This upright plate is one side of a toy car's frame. It carries axles, motor and half a cup of salt water. 50,000 a year.

Datum: middle of its lower edge, x forward, z up.
- Deck, 120 mm long and 2.5 thick, lies at z = 47; slots 11 x 2.4 at x = -39.5 and 48.5.
- Cross piece, 2.5 thick, at x = -11.75; its own 2.4 slot takes this plate above z = 12.
- Turning 2 mm axles at x = ±45, z = 8. Fixed 2 mm shaft at x = -45, z = 25.2.
- Motor at x = -31.81, z = 31.22: boss 6.2 across, 1.7 long, which sets a gear mesh; two M2 threads 16 apart, on a line 114.5° from +x.
- Cup: axis at x = 21, 10 from the plate's inner face; base 31 across at z = 15.5, 37.1 at z = 47.

Upward loads: 15.8 N at the rear axle, 9.2 N at the front. No glue.

Everything here lies in one plane, and the neighbours' 2.4 mm slots call for a sheet they can grip. So it is 2.5 mm plywood, laser-cut in one go, which keeps all shaft and motor centres true to each other.

- Two tabs, 10 x 2.5 mm, enter the deck. A slot 2.4 wide and 12 high takes the cross piece. Tab tips and slot mouth have 0.3 mm chamfers.
- Axle holes are 2.25 mm. The load on the rear one is 15.8 / (2 x 2.5) = 3.2 MPa, so it needs no bush. The fixed shaft is pressed into 1.9 mm.
- The motor's boss is gripped by a 6.1 mm pilot, which sets the mesh. The screws only hold, in 2.4 mm holes.
- At the inner face the cup is 23.7 mm wide at its base and 31.2 at the deck. The notch is 25.5, flaring to 33.

Under the notch 15.5 mm of height remains: 9.2 N x 36.75 mm = 340 N mm, or 3.4 MPa.

The model, in FreeCAD:

```python
"""Motor plate, drawn flat from the middle of its lower edge: x forward, y up (the brief's z), z from the outer face to the inner.

AXLE_Z, COUNTER_Z and MOTOR_Z are heights above the floor, CLEARANCE more than the brief's z.
"""

import FreeCAD as App
import Part
from FreeCAD import Vector
from math import cos, radians, sin

PLY = 2.5  # as measured on each batch of sheet
SLOT_W = PLY - 0.1  # slots grip the sheet
LENGTH = 120
SIDE_H = 47
SIDE_R = 5
CLEARANCE = 12  # floor to the frame's lower edge
TAB_XS = (-39.5, 48.5)
TAB_L = 10
CROSS_X = -11.75
HALVING = 12  # height at which the halved joints meet
CUP_X = 21
NOTCH_DEPTH, NOTCH_FLOOR = 31.5, 25.5
NOTCH_MOUTH = 33
WHEEL_D = 40
WHEELBASE = 90
BEARING_D = 2.25
COUNTER_SEAT = 1.9
LEAD_IN = 0.3
AXLE_Z = WHEEL_D / 2
REAR_X, FRONT_X = -WHEELBASE / 2, WHEELBASE / 2
M2_HOLE = 2.4
MODULE = 0.5
MOTOR_TEETH, BIG_TEETH, SMALL_TEETH = 14, 44, 12
AXLE_TEETH = 56
AXLE_RISE = 0.2  # room for the axle to rise in its bearings and to bow under a hand, toward the countershaft
COUNTER_Z = AXLE_Z + MODULE * (SMALL_TEETH + AXLE_TEETH) / 2 + AXLE_RISE
MOTOR_ANGLE = 3 * 360 / BIG_TEETH  # above the countershaft, so that a driver passes the wheel to both motor screws
MOTOR_CENTRES = MODULE * (MOTOR_TEETH + BIG_TEETH) / 2
MOTOR_X = REAR_X + MOTOR_CENTRES * cos(radians(MOTOR_ANGLE))
MOTOR_Z = COUNTER_Z + MOTOR_CENTRES * sin(radians(MOTOR_ANGLE))
MOTOR_BOSS_D = 6.2
MOTOR_SCREW_PITCH = 16
MOTOR_HOLE = MOTOR_BOSS_D - 0.1  # the plywood grips the boss of the type 300 motor as its pilot


def tab_points(x):
    """Corners of a tab on the upper edge, from right to left."""
    left, right, top = x - TAB_L / 2, x + TAB_L / 2, SIDE_H + PLY
    return [
        (right, SIDE_H),
        (right, top - LEAD_IN),
        (right - LEAD_IN, top),
        (left + LEAD_IN, top),
        (left, top - LEAD_IN),
        (left, SIDE_H),
    ]


def make_hole(diameter, x, y):
    return Part.makeCylinder(diameter / 2, PLY + 2, Vector(x, y, -1))


def make_side_plate():
    slot_left, slot_right = CROSS_X - SLOT_W / 2, CROSS_X + SLOT_W / 2
    points = [
        (-LENGTH / 2, 0),
        (slot_left - LEAD_IN, 0),
        (slot_left, LEAD_IN),
        (slot_left, HALVING),
        (slot_right, HALVING),
        (slot_right, LEAD_IN),
        (slot_right + LEAD_IN, 0),
        (LENGTH / 2, 0),
        (LENGTH / 2, SIDE_H),
        *tab_points(TAB_XS[1]),
        (CUP_X + NOTCH_MOUTH / 2, SIDE_H),
        (CUP_X + NOTCH_FLOOR / 2, SIDE_H - NOTCH_DEPTH),
        (CUP_X - NOTCH_FLOOR / 2, SIDE_H - NOTCH_DEPTH),
        (CUP_X - NOTCH_MOUTH / 2, SIDE_H),
        *tab_points(TAB_XS[0]),
        (-LENGTH / 2, SIDE_H),
        (-LENGTH / 2, 0),
    ]
    outline = Part.makePolygon([Vector(x, y, 0) for x, y in points])
    plate = Part.Face(outline).extrude(Vector(0, 0, PLY))
    corners = [
        e for e in plate.Edges
        if abs(abs(e.CenterOfMass.x) - LENGTH / 2) < 1e-4 and abs(e.CenterOfMass.y) < 1e-4
    ]
    plate = plate.makeFillet(SIDE_R, corners)
    holes = [make_hole(BEARING_D, x, AXLE_Z - CLEARANCE) for x in (REAR_X, FRONT_X)]
    holes.append(make_hole(COUNTER_SEAT, REAR_X, COUNTER_Z - CLEARANCE))
    return plate.cut(holes)


def make_motor_plate():
    motor_y = MOTOR_Z - CLEARANCE
    holes = [make_hole(MOTOR_HOLE, MOTOR_X, motor_y)]  # the pilot sets the first mesh; the screws only hold the motor on
    for angle in (MOTOR_ANGLE + 90, MOTOR_ANGLE + 270):
        x = MOTOR_X + MOTOR_SCREW_PITCH / 2 * cos(radians(angle))
        y = motor_y + MOTOR_SCREW_PITCH / 2 * sin(radians(angle))
        holes.append(make_hole(M2_HOLE, x, y))
    return make_side_plate().cut(holes)


result = make_motor_plate()
Part.show(result)
```
